Three small circuit boards of a robot's sonar need a common carrier above its sensor deck. Two measure 45 × 42 mm, each with two screws; the third is 48 × 60 mm with three. All use M3 × 10 screws and 4 mm spacers. With x rearward and y across from the deck's middle, the carrier rests on M4 supports at x = -48, y = ±35 and x = 20, y = ±60. Swivel posts 16 mm thick stand beside it at x = -29, y = ±75, and sonar booms swing just beneath. Loads are only those of plugging in cables. One piece, used outdoors in the dry.

The booms pass underneath, so the carrier must be flat below. I use a single 3 mm sheet of 6061, laser-cut, with the board screws in tapped holes instead of nuts. Three millimetres gives M3 six turns of thread, and the 10 mm screws stand out only 1.4 mm below, at places that the booms don't sweep.

The posts limit the width: at 130 mm the edges stay 2 mm clear of them. The length is 102 mm. That takes the two smaller boards side by side in front, 7 mm apart, and the larger one behind them, flush with the rear edge.

Four 4.5 mm holes fit the M4 supports. One support screw ends up under a board, but its 2.2 mm head fits in the 4 mm that the spacers leave. The corners are rounded to 4 mm because hands reach past them to aim the sensors.

The part in build123d (millimetres):

```python
"""Board plate."""

from build123d import *

LEFT, RIGHT = SIDES = (-1, 1)
CLEAR = {3: 3.4, 4: 4.5, 5: 5.5, 6: 6.6}  # ISO 273 clearance holes
BAR_HOLES = (-130, -60, 0, 60, 130)
LEG_X = (-46, 20)
LEG_Y = BAR_HOLES[3]
RANGING_HOLES = [(-18.5, 17), (18.5, 5)]
RANGING_AT = {LEFT: (-38, -39), RIGHT: (-38, 10)}
INTERFACE_HOLES = [(-20, -26), (20, 26), (20, -14)]
INTERFACE_AT = (16, -8)
PLATE_R = 8
BOARD_PLATE_X = (-62, 40)
BOARD_PLATE_W = 130
BOARD_PLATE_T = 3
PILLAR_AT = (-48, 35)


def shifted(points, by):
    return [(x + by[0], y + by[1]) for x, y in points]


DECK_BOARD_SCREWS = [*(at for side in SIDES for at in shifted(RANGING_HOLES, RANGING_AT[side])), *shifted(INTERFACE_HOLES, INTERFACE_AT)]
LEGS = [(x, side * LEG_Y) for x in LEG_X for side in SIDES]
PILLARS = [(PILLAR_AT[0], side * PILLAR_AT[1]) for side in SIDES]


def board_plate_outline():
    with BuildSketch() as outline:
        with Locations((sum(BOARD_PLATE_X) / 2, 0)):
            RectangleRounded(BOARD_PLATE_X[1] - BOARD_PLATE_X[0], BOARD_PLATE_W, PLATE_R / 2)
        with Locations(*LEGS[2:], *PILLARS):
            Circle(CLEAR[4] / 2, mode=Mode.SUBTRACT)
    return outline.sketch


outline = board_plate_outline()
thickness = BOARD_PLATE_T
drilled = [(3, DECK_BOARD_SCREWS)]

with BuildPart() as piece:
    extrude(outline, thickness, dir=(0, 0, 1))
    for d, places in drilled:
        with Locations(*places):
            Hole(d / 2)

result = piece.part
```
